The smaller step of a two-step idler drives a servo's output gear: 58 teeth, module 0.7, 25° pressure angle, at 29.4 mm centres. It sits on a bronze bush of Ø8 outside, beside a 50-tooth wheel of the same module that brings in the torque, 1.8 N m at worst, in both directions.

Seen from the inner face of the arm that carries the idler, the output gear lies from 0.3 to 5.3 mm and the wheel begins at 6.2 mm; the pinion has the room between arm and wheel. The teeth slide in and out of mesh at each engagement and are greased. 1,500 idlers are built a year.

At 29.4 mm the mating gear leaves 2 × 29.4 / 0.7 − 58 = 26 teeth. The tooth load is 1.81 N m / 9.1 mm = 199 N. With 4.7 mm of face shared with the gear, that is about 150 MPa at the root, so I use 42CrMo4, hobbed and then hardened, which also resists the knocks of engagement.

Cutting both steps from one piece would leave the hob no run-out beside the larger wheel. The pinion is therefore a plain disc, 5.6 mm wide, that lies flat against the wheel. Its ground Ø8 bore is pressed on the bush.

Two Ø2 spring pins at a radius of 6.1 mm carry the torque across, each with 1.8 N m / 12.2 mm = 148 N, about a tenth of its strength in single shear. That radius leaves 1.1 mm of steel both to the bore and to the tooth roots.

CAD program (FreeCAD, mm):

```python
"""Idler pinion. z = 0 is its face toward the arm, 0.6 mm from the arm's inner face; the wheel lies against the face at z = 5.6."""

import math
import FreeCAD as App
import Part
from FreeCAD import Vector


def polar(radius, angle):
    return Vector(radius * math.cos(math.radians(angle)), radius * math.sin(math.radians(angle)), 0)


def involute(angle):
    return math.tan(math.radians(angle)) - math.radians(angle)


LEAD_IN = 0.3
SMALL_PIN = 2
MODULE, PRESSURE_ANGLE, BACKLASH = 0.7, 25, 0.06
IDLER_PINION_Z = 26
IDLER_PINION_FACE = 5.6
IDLER_BORE = 8
IDLER_PIN_R = 6.1


def tip_diameter(teeth):
    return round(MODULE * (teeth + 2), 1)


def gear_outline(teeth):
    """Involute spur teeth, the first on +x."""
    pitch_r = MODULE * teeth / 2
    base_r, tip_r, root_r = pitch_r * math.cos(math.radians(PRESSURE_ANGLE)), tip_diameter(teeth) / 2, pitch_r - 1.25 * MODULE

    def half_tooth(r):
        flank = math.degrees(math.acos(min(base_r / r, 1)))
        return math.degrees((math.pi * MODULE / 2 - BACKLASH) / (2 * pitch_r) + involute(PRESSURE_ANGLE) - involute(flank))

    radii = [root_r + (tip_r - root_r) * k / 4 for k in range(5)]
    edges = []
    for k in range(teeth):
        middle, step = k * 360 / teeth, 360 / teeth
        rising = [polar(r, middle - half_tooth(r)) for r in radii]
        falling = [polar(r, middle + half_tooth(r)) for r in reversed(radii)]
        rising_flank = Part.BSplineCurve()
        rising_flank.interpolate(rising)
        falling_flank = Part.BSplineCurve()
        falling_flank.interpolate(falling)
        edges += [
            rising_flank.toShape(),
            Part.Arc(rising[-1], polar(tip_r, middle), falling[0]).toShape(),
            falling_flank.toShape(),
            Part.Arc(falling[-1], polar(root_r, middle + step / 2), polar(root_r, middle + step - half_tooth(root_r))).toShape(),
        ]
    return Part.Face(Part.Wire(edges))


def rims(part, *diameters):
    """The full circles of these diameters."""
    return [e for e in part.Edges if isinstance(e.Curve, Part.Circle) and e.isClosed() and any(abs(2 * e.Curve.Radius - d) < 1e-3 for d in diameters)]


IDLER_PINS = [(IDLER_PIN_R, 0), (-IDLER_PIN_R, 0)]
teeth = IDLER_PINION_Z
face = IDLER_PINION_FACE

disc = gear_outline(teeth).extrude(Vector(0, 0, face))
disc = disc.cut(Part.makeCylinder(IDLER_BORE / 2, face + 2, Vector(0, 0, -1)))
disc = disc.makeChamfer(LEAD_IN, rims(disc, IDLER_BORE))
for x, y in IDLER_PINS:
    disc = disc.cut(Part.makeCylinder(SMALL_PIN / 2, face + 2, Vector(x, y, -1)))

result = disc
Part.show(result)
```
